This is the fixed part of a small outrunner motor that drives a drone's propeller. Heights are in mm from its mounting face, on the shaft's axis.

- M3 screws from below reach 3 mm past the mounting face. One pair is 19 mm apart on a diagonal, the other 16 mm on the crossing diagonal.
- Two 4 x 9 x 4 mm ball bearings carry the shaft. Its end washer seats at 0.5, and a 0.3 mm shim under its collar, at 11.9, rests on the upper bearing.
- The wound stator has an 11.04 mm bore and is 5 mm high. Its underside sits at 4.8, and its coils hang 1.2 mm lower.
- A 28 mm rotor turns round the stator, with its lower edge at 3.6.
- Three leads leave on one side, midway between two screws.
- Thrust is 11 N upward on the shaft, and torque peaks at 0.125 N m.
- The coils need cooling air.
- 4,000 a year.

Thrust decides the bore. The shaft pulls the lower bearing upward, so that bearing is pressed in from below against a shoulder, and the press fit carries no thrust. The shoulder has a 7.8 mm bore and touches only the outer rings. The seats are held to 8.981–8.996 mm. The bearings measure 8.992–9.000 mm, so the fit runs from 0.019 mm tight to 0.004 mm loose, and the aluminium eases it further as it warms. Retaining compound therefore goes in with the outer rings and keeps them fast.

Those seats and the outside of the tube are turned, in 6061-T6. The tube is 11 mm across, with a 1 mm wall round the upper bearing. A 12.4 mm step below it leaves at least 1.7 mm round the lower one and carries the stator at 4.8 mm. The stator's bore has 0.04 mm of play on the tube, filled with adhesive, which holds it against the torque: 0.125 N m at a radius of 5.5 mm is 23 N, or 0.13 MPa over the 5 mm height.

The flange is 3.1 mm thick, which gives the M3 screws their full 3 mm of thread and stays 0.5 mm below both coils and rotor. Four milled windows let in air, and one of them passes the leads. Outside the windows a ring 0.8 mm thick runs on round the rim and ties the flange together.

The part in build123d (millimetres):

```python
"""Motor base. The leads leave toward -x."""

import math
from build123d import *

MOTOR_PCD = (16, 19)  # the standard 16 x 19 M3 motor pattern
MOTOR_D = 28
BASE_H, BASE_RIM_Z, BASE_FOOT_D = 3.1, 2.3, 25
BASE_WINDOW_D, BASE_RELIEF_D, BASE_CORNER = 25.4, 31.6, 1.7
TUBE_D, TUBE_TOP, STATOR_SEAT_D = 11, 11.6, 12.4
BEARING_D = 9
BEARING_W = 4
BEARING_SEAT_D = BEARING_D - 0.01
BEARING_Z = (0.6, TUBE_TOP - BEARING_W)
BEARING_SHOULDER_D = 7.8  # bears on the outer rings only
SIDE_WINDOW = [(-4, 6.6), (3, 6.6), (13, 16.6), (-4, 16.6)]
TIP_WINDOW = [(6.6, -3), (16.6, -13), (16.6, 13), (6.6, 3)]
LEAD_WINDOW = [(-6.6, 3.6), (-16.6, 3.6), (-16.6, -3.6), (-6.6, -3.6)]
STATOR_Z = 4.8


def polar(r, angle):
    return r * math.cos(math.radians(angle)), r * math.sin(math.radians(angle))


def section(points):
    """Half section (radius, z) of a round piece."""
    with BuildSketch(Plane.XZ) as sketch:
        Polygon(*points, align=None)
    return sketch.sketch


MOTOR_HOLES = [polar(MOTOR_PCD[1 - k % 2] / 2, 45 + 90 * k) for k in range(4)]
BASE_WINDOWS = [SIDE_WINDOW, [(x, -y) for x, y in reversed(SIDE_WINDOW)], TIP_WINDOW, LEAD_WINDOW]


def base_window(corners, diameter):
    with BuildSketch() as window:
        Polygon(*corners, align=None)
        with Locations(Rot(0, 0, 45)):
            Circle(diameter / 2, mode=Mode.INTERSECT)
        fillet(window.vertices(), BASE_CORNER)
    return window.sketch


seat, shoulder, lead = BEARING_SEAT_D / 2, BEARING_SHOULDER_D / 2, 0.3
with BuildPart() as base:
    revolve(section([(seat + lead, 0), (BASE_FOOT_D / 2, 0), (MOTOR_D / 2, BASE_RIM_Z), (MOTOR_D / 2, BASE_H), (STATOR_SEAT_D / 2, BASE_H),
                     (STATOR_SEAT_D / 2, STATOR_Z), (TUBE_D / 2, STATOR_Z), (TUBE_D / 2, TUBE_TOP - lead), (TUBE_D / 2 - lead, TUBE_TOP),
                     (seat + lead, TUBE_TOP), (seat, TUBE_TOP - lead), (seat, BEARING_Z[1]), (shoulder, BEARING_Z[1]),
                     (shoulder, BEARING_Z[0] + BEARING_W), (seat, BEARING_Z[0] + BEARING_W), (seat, lead)]), Axis.Z)
    for corners in BASE_WINDOWS:
        extrude(base_window(corners, BASE_RELIEF_D), BASE_RIM_Z, mode=Mode.SUBTRACT)
        extrude(base_window(corners, BASE_WINDOW_D), BASE_H, mode=Mode.SUBTRACT)
    with Locations(*MOTOR_HOLES):
        Hole(1.5)

result = base.part
```
